When a stone clamp is lowered, a rod under each arm lands on the stone and sets how deep the jaws reach. The same rod anchors a small spring.

Datum: the centre of the arc that forms the arm's lower edge; the y axis points up and runs midway between the stays.

- Two 10 mm round stays point outward from the arm. They end at radius 576 mm, 5.5 degrees either side of the y axis, and the rod is welded to them.
- A straight rubber sleeve 85 mm long has to lie on the rod between the stays.
- The spring's hook, of 1.6 mm wire and 12.8 mm inside, hangs over the rod at (-76.2, -572), pulling down with about 30 N. It must not creep along the rod.
- The clamp weighs about 9 kg and is set down by hoist.
- Used outdoors; 4,000 a year.

Loads are small, so mild steel bar will do, painted together with the arm after welding to keep rust off. A 10 mm diameter passes inside the 12.8 mm hook and matches the stays for welding.

The stays splay by 11 degrees in all, while the sleeve wants a straight seat. I keep the middle straight for about 87.5 mm and bend each end up by 5.5 degrees, so the rod meets both stays squarely. Both bends use one 20 mm radius and lie 11 mm inside the stays, clear of the sleeve.

Each end runs 26 mm past its stay, and one of them carries the spring. There a saddle 4 mm wide and 1.5 mm deep is milled across the top, 5 mm from the end. It is curved like the hook, so the wire beds down and stays put. The ends have 0.5 mm chamfers.

The model, in CadQuery:

```python
"""Stop rod. The origin is the middle of the rod's axis, 579.4 mm below the brief's datum; x and y point the same way."""

from math import cos, radians, sin, tan
import cadquery as cq


def polar(length, angle):
    return cq.Vector(length * cos(radians(angle)), length * sin(radians(angle)))


BELLY_R = 570
ROD_D = 10
ROD_BEND = 5.5
ROD_BEND_R = 20
ROD_INNER, ROD_OUTER = 11, 26  # from a stay to the bend, and to the end
STAY_L = 6
ROD_CHAMFER = 0.5
GROOVE_FROM_END, GROOVE_W, GROOVE_DEPTH = 5, 4, 1.5  # a saddle across the rod's top, curved like the spring's hook
STAY_RADIUS = BELLY_R + STAY_L + ROD_D / 2
ROD_KNEE = cq.Vector(STAY_RADIUS * sin(radians(ROD_BEND)) - ROD_INNER * cos(radians(ROD_BEND)), 0)
ROD_END = ROD_KNEE + polar(ROD_INNER + ROD_OUTER, ROD_BEND)
SPRING_D = 16
SPRING_WIRE = 1.6
HOOK_INSIDE_R = SPRING_D / 2 - SPRING_WIRE

# the bends start and end this far from the knees
bend_l = ROD_BEND_R * tan(radians(ROD_BEND / 2))
bend_end = ROD_KNEE + polar(bend_l, ROD_BEND)

path = (
    cq.Workplane("XY")
    .moveTo(-ROD_END.x, ROD_END.y)
    .lineTo(-bend_end.x, bend_end.y)
    .tangentArcPoint((-ROD_KNEE.x + bend_l, 0), relative=False)
    .lineTo(ROD_KNEE.x - bend_l, 0)
    .tangentArcPoint((bend_end.x, bend_end.y), relative=False)
    .lineTo(ROD_END.x, ROD_END.y)
)

left_end = (-ROD_END.x, ROD_END.y, 0)
along = polar(1, -ROD_BEND)

rod = (
    cq.Workplane(cq.Plane(origin=left_end, xDir=(0, 0, 1), normal=along))
    .circle(ROD_D / 2)
    .sweep(path)
    .faces("%PLANE")
    .edges()
    .chamfer(ROD_CHAMFER)
)

groove_y = ROD_D / 2 - GROOVE_DEPTH
groove = (
    cq.Workplane(cq.Plane(origin=left_end, xDir=along, normal=(0, 0, 1)))
    .moveTo(GROOVE_FROM_END, groove_y + GROOVE_W / 2)
    .circle(GROOVE_W / 2)
    .revolve(360, (0, groove_y - HOOK_INSIDE_R), (1, groove_y - HOOK_INSIDE_R))
)

result = rod.cut(groove)
```
